A delivery robot charges by backing onto a dock. Two brass bars touch the dock's contacts, and they need an insulating holder on the robot's steel rear bracket. Datum: the middle of the bracket's outer face, which is flat for 110 × 34 mm and 3 mm thick. The bars are 44 mm wide, 8 high and 6 thick, level, at 6.5 mm above and below the datum. Their backs sit 4 mm out from the face. From each bar's middle a 7 mm brass sleeve runs 9 mm back to a cable lug, through a window in the steel, 18.6 wide and 24.6 high. Two holes for 2.9 mm tapping screws, put in from behind, lie 29 mm to each side. If the robot keeps driving, it presses on the bars with up to 390 N. 30 V, 10 A, rain. We need 300 a year.

The holder has pockets in front and a plug behind, and only 300 are needed a year. Sintered PA12 gives all of that without a mould; it insulates and is tough.

The front is a plate of 72 × 30 × 8 mm, within the bracket's flat. Two pockets of 44.4 × 8.4 mm, 4 mm deep, hold the bars with 0.2 mm all round for adhesive. The bars stand 2 mm proud, so the dock meets brass first. Between the pockets 4.6 mm of nylon remain. Steel backs the seats only beside its window, over 2 × (44 − 18.6) × 8 = 406 mm², so 390 N give 390 / 406 = 0.96 MPa, which is little for PA12.

Behind, an 18 × 24 mm plug fills the steel's window and stands 1 mm out beyond it, which keeps the live sleeves off the steel. The sleeves' holes are 7.2 mm. The sleeves end 1 mm past the plug, so a lug clamps metal on metal and not on nylon that creeps. The 2.3 mm screw holes take the tapping screws.

The model, in build123d:

```python
"""Contact block.

The middle of the bracket's outer face lies at x = 402, y = 0, z = 149; x points out from the bracket, and z up.
"""

from build123d import *

SHEET = 3
BRACKET_X = 402
BRACKET_Z = 149
CONTACT, CONTACT_PITCH, CONTACT_BLOCK, CONTACT_SCREW_Y = (44, 8, 6), 13, (72, 30, 8), 29
TERMINAL_D = 7
SIDES = (-1, 1)


def rounded(*corners):
    """A face through corners (x, y) or (x, y, radius)."""
    with BuildSketch() as face:
        with BuildLine():
            Polyline(*[c[:2] for c in corners], close=True)
        make_face()
        for c in corners:
            if len(c) > 2 and c[2]:
                fillet(face.vertices().sort_by_distance((c[0], c[1], 0))[0], c[2])
    flat = face.face()
    return flat if flat.normal_at().Z > 0 else -flat


def prism(face, plane, start, end, mode=Mode.ADD):
    """Extrudes a face that is drawn on plane, from start to end along the plane's normal."""
    extrude(plane.offset(start) * face, end - start, dir=plane.z_dir, mode=mode)


def panel(width, height, radius=0, at=(0, 0)):
    u, v = at
    return rounded(*[(u + i * width / 2, v + j * height / 2, radius) for i, j in ((-1, -1), (1, -1), (1, 1), (-1, 1))])


def pegs(spots, way, d, length, mode=Mode.ADD):
    """Round pegs that start at the spots and run along way."""
    add([Solid.make_cylinder(d / 2, length, Plane(spot, z_dir=way)) for spot in spots], mode=mode)


def holes(spots, way, d, depth):
    pegs(spots, way, d, depth, Mode.SUBTRACT)


CONTACTS_Z = [BRACKET_Z + k * CONTACT_PITCH / 2 for k in (-1, 1)]
CONTACT_BACK_X, CONTACT_SEAT_X = BRACKET_X - SHEET - 1, BRACKET_X + CONTACT_BLOCK[2] - 4

width, height, depth = CONTACT_BLOCK
with BuildPart() as part:
    prism(panel(width, height, 4, (0, BRACKET_Z)), Plane.YZ, BRACKET_X, BRACKET_X + depth)
    prism(panel(18, 24, 3, (0, BRACKET_Z)), Plane.YZ, CONTACT_BACK_X, BRACKET_X)  # keeps the terminals off the steel
    for z in CONTACTS_Z:
        prism(panel(CONTACT[0] + 0.4, CONTACT[1] + 0.4, 0, (0, z)), Plane.YZ, CONTACT_SEAT_X, BRACKET_X + depth, Mode.SUBTRACT)
    holes([(CONTACT_BACK_X, 0, z) for z in CONTACTS_Z], (1, 0, 0), TERMINAL_D + 0.2, depth + 1)
    holes([(BRACKET_X, side * CONTACT_SCREW_Y, BRACKET_Z) for side in SIDES], (1, 0, 0), 2.3, depth)

result = part.part
```
